A small display in a hand-held laboratory instrument needs a front pane, through which touch keys also work. Depths count from the housing's front face.
- The housing has a rebate of 11.6 x 44.5 mm, 1.1 mm deep, corners 1.05 mm. Inside it a tray opens, 10.4 x 41.2 mm, corners 0.73 mm, its centre 0.3 mm below the rebate's.
- The display, 8 x 34 x 1.2 mm, is bonded to the back of the pane.
- A circuit board behind the display, 10.1 mm wide, has its face at depth 2.55. The part must keep it on its ledges.
- The display may show only while it is lit.
- Fingers press on it all day, and it is wiped with 70% isopropanol.
- 4,000 a year.

Smoked polycarbonate hides the display until it lights up, and it moulds with a polished face. The pane is 11.4 x 44.3 x 1.1 mm: flush with the housing and 0.1 mm clear all round.

The pane covers only 0.5 mm of the 0.6 mm ledge along each long side, which is little for a bond under daily pressing. So two rails, 1.05 mm wide and 40.9 mm long, stand on the back and lap the tray's side walls, where they take adhesive too. They leave 8.15 mm between them for the 8 mm display. They are 1.45 mm high, so with the pane they reach depth 2.55 and hold the board down without any screw.

The rails' corners are rounded to 0.5 mm, which leaves the outer ones 0.05 mm of clearance in the tray's corners. Rounded to only 0.35 mm they would have none, and the pane might jam before it is flush.

The gate sits on the lower end of a rail, out of sight behind the pane.

The model, in FreeCAD:

```python
"""Window.

The origin is the centre of the pane's back, at depth 1.1; Z points out of the housing and Y up.
FRONT, DISPLAY_Y and BOARD_Y are places in the instrument that grow with depth, the housing's
front face being at -18.7; WINDOW_BOTTOM, WINDOW_TOP and TRAY_ENDS are heights in it.
"""

import FreeCAD as App
import Part
from FreeCAD import Vector

FRONT = -18.7
WINDOW_W, WINDOW_BOTTOM, WINDOW_TOP, WINDOW_T = 11.5, 20, 64.4, 1.1
TRAY_W = 10.4
TRAY_ENDS = (21.3, 62.5)
DISPLAY_T = 1.2
RAIL_W = 1.05
DISPLAY_Y = FRONT + WINDOW_T + DISPLAY_T
BOARD_Y = DISPLAY_Y + 0.25


def rounded_box(width, length, height, radius, base):
    """Box with rounded upright edges, base is the centre of its underside."""
    box = Part.makeBox(width, length, height, base - Vector(width / 2, length / 2, 0))
    upright = [e for e in box.Edges if e.BoundBox.ZLength > height / 2]
    return box.makeFillet(radius, upright)


middle = (sum(TRAY_ENDS) - WINDOW_BOTTOM - WINDOW_TOP) / 2
window = rounded_box(WINDOW_W - 0.1, WINDOW_TOP - WINDOW_BOTTOM - 0.1, WINDOW_T, 1, Vector(0, 0, 0))

# two rails lap the tray's walls for the bond and hold the board on its ledges;
# their corners are round enough to clear the tray's
rail_h = BOARD_Y - FRONT - WINDOW_T
rail_x = (TRAY_W - 0.15 - RAIL_W) / 2
rails = [
    rounded_box(RAIL_W, TRAY_ENDS[1] - TRAY_ENDS[0] - 0.3, rail_h, 0.5, Vector(x, middle, -rail_h))
    for x in (-rail_x, rail_x)
]

result = window.multiFuse(rails).removeSplitter()
Part.show(result)
```
